House cables enter a rooftop junction box through its floor. This fitting lines the hole and gives a strap something to press them against. It must hold one or two flat cables, 13.4 x 6.2 mm each, laid one on the other, against a pull of 267 N.

Heights are from the face on the floor's washer.
- Below: a rubber washer 32 mm across, 1.2 mm thick when squeezed; a 3 mm floor with a 28 mm hole; then a 3 mm locknut with 3/4-14 pipe thread (26.7 mm, pitch 1.814 mm), in a 44 mm roof hole.
- Above: the strap is drawn up by two M4 screws, 16 mm to each side of the axis and 11.5 mm up. Its two humps stand 2 mm proud of its ends, toward the cables.

Damp air, -35 to +75 °C; 100,000 a year.

Thread, flange and saddle in one piece suit a zinc die casting; only the two M4 holes are drilled and tapped afterwards.

The bore is 21 mm at the top and opens downward by 1.2 degrees so that the core can leave. Two stacked cables reach 9.9 mm from the axis and fit. They lie against a flat 8.6 mm off the axis.

At the screws the ears' faces are set back to 3.7 mm on the saddle's side of the axis. A single cable's face then stands at about 2.5 mm, while the strap's humps can reach 5.7 mm. The strap therefore pinches one cable before it meets the ears. The ears are 4.1 mm thick there, just over one screw diameter of thread.

The flange matches the 32 mm washer, which leaves 2 mm of land round the hole, so that hole must be drilled cleanly. The nipple is 10 mm long: washer, floor and nut take 7.2 mm.

CAD program (build123d, mm):

```python
"""Clamp body."""

from math import radians, tan
from build123d import *

PIPE_D = 26.7
CLAMP_BORE, CLAMP_NIPPLE_L = 21, 10
FLANGE_D, FLANGE_T = 32, 2  # on a rubber washer, which keeps the floor's water out of the roof
SADDLE_D, SADDLE_H = 28, 17
SADDLE_FLAT, BORE_DRAFT = 8.6, 1.2  # the cables lie on a flat in the bore
EAR_Y, EAR_T, EAR_W = 3.5, 4.5, 9  # set back, so that the strap also closes on a single flat cable
SCREW_X, SCREW_Z = 16, 11.5
STRAP_SCREW_D = 4
TOP = (Align.CENTER, Align.CENTER, Align.MAX)


def turned(*profile):
    """A solid about z from (radius, z) points."""
    with BuildPart(mode=Mode.PRIVATE) as solid:
        with BuildSketch(Plane.XZ):
            Polygon(*profile, align=None)
        revolve()
    return solid.part


def clamp_bore(depth):
    bore = turned((0, -depth), (CLAMP_BORE / 2 + (SADDLE_H + depth) * tan(radians(BORE_DRAFT)), -depth), (CLAMP_BORE / 2, SADDLE_H), (0, SADDLE_H))
    return bore.split(Plane((0, SADDLE_FLAT, SADDLE_H), z_dir=(0, -1, -tan(radians(BORE_DRAFT)))))


tapped = True

with BuildPart() as clamp:
    with BuildSketch() as saddle:
        Circle(SADDLE_D / 2)
        Rectangle(2 * SCREW_X + EAR_W, 2 * (EAR_Y + EAR_T))
        split(bisect_by=Plane.XZ.offset(-EAR_Y), keep=Keep.BOTTOM)
        fillet(saddle.vertices().filter_by(lambda v: abs(v.X) < SCREW_X), 1)
    extrude(amount=SADDLE_H, taper=1)
    fillet(clamp.edges().group_by(Axis.Z)[-1].filter_by(Axis.Y), EAR_W / 2 - 0.3)
    add(turned((0, -CLAMP_NIPPLE_L), (PIPE_D / 2 - 1, -CLAMP_NIPPLE_L), (PIPE_D / 2, 1 - CLAMP_NIPPLE_L), (PIPE_D / 2, 0),
               (FLANGE_D / 2, 0), (FLANGE_D / 2 - 0.1, FLANGE_T), (0, FLANGE_T)))
    add(clamp_bore(CLAMP_NIPPLE_L), mode=Mode.SUBTRACT)
    with Locations((0, 0, SADDLE_H)):
        Cone(0, CLAMP_BORE / 2 + 0.5, CLAMP_BORE / 2, align=TOP, mode=Mode.SUBTRACT)
    if tapped:
        with Locations([Pos(x, 0, SCREW_Z) * Rot(X=90) for x in (-SCREW_X, SCREW_X)]):
            Hole(STRAP_SCREW_D / 2)

result = clamp.part
```
